A servo motor's front bearing is the one that fixes its shaft lengthwise. The inner ring rests against a shoulder behind it; I need the part that holds it from the front.

Take the shaft's output shoulder as datum. From there back to the bearing's front face, at 15 mm, the shaft is 17.01 mm in diameter, ground. The inner ring is 24.4 mm across, and beyond that comes the seal, which mustn't be touched. The end shield surrounds the place with a 25 mm bore from 2.5 to 8 mm behind the datum. There is no lip seal, so the gap in that bore is the first barrier against splashes.

The shaft turns at 3000 rpm. It is pushed rearward with 100 N in service, and knocked harder when couplings are fitted. The ring must never work loose. Quantity: 3,000 a year.

A plain ring shrunk onto the shaft does both jobs without a thread or a groove that would weaken the shaft. It is 15 mm long and fills the space from bearing to shoulder.

The bore is 16.98 mm, which gives 0.03 mm of interference. That makes about 92 MPa of pressure over some 750 mm², and at a friction of 0.12 a grip of about 8 kN, far above 100 N. It slides on after about 150 K of heating, or 200 K at the tight end of the tolerances, plus some for clearance. It is pressed against the bearing until it has cooled, or it may draw back as it shrinks and leave a gap.

The hoop stress at the bore is about 280 MPa, and with the pressure added it counts as about 370 MPa toward yield. That is more than mild steel carries, so it is C45, turned from bar. Normalised C45 yields at about 305 MPa, so the bore may yield a little even at the nominal fit. That does no harm: yielding begins at about 76 MPa of pressure, which still grips with nearly 7 kN. At the tight end of the tolerances, with 0.04 mm of interference, the stress would be about 490 MPa, so a heavier fit isn't wise.

The outside is 24 mm: inside the edge of the bearing's inner ring, clear of the seal, and 0.5 mm from the shield's bore all round. Edges are chamfered 0.5 mm to lead it on.

The part in build123d (millimetres):

```python
"""Collar; z = 0 lies against the bearing, and z = 15 is level with the shaft's output shoulder."""

from build123d import *

LEAD_IN = 0.5
FRONT_BEARING, FRONT_BEARING_AT = (17, 40, 12), -15
SEAT_TIGHT = 0.01
COLLAR_D = 24
COLLAR_BORE = FRONT_BEARING[0] + SEAT_TIGHT - 0.03


def ring_section(bore, outside, z0, z1, edge=0.3):
    """The section of a ring with broken edges."""
    with BuildSketch(Plane.XZ) as sketch:
        with Locations(((bore + outside) / 4, (z0 + z1) / 2)):
            Rectangle((outside - bore) / 2, abs(z1 - z0))
        if edge:
            chamfer(sketch.vertices(), edge)
    return sketch.sketch


bore = COLLAR_BORE
outside = COLLAR_D
length = -FRONT_BEARING_AT
edge = LEAD_IN

with BuildPart() as ring:
    revolve(ring_section(bore, outside, 0, length, edge), Axis.Z)

result = ring.part
```
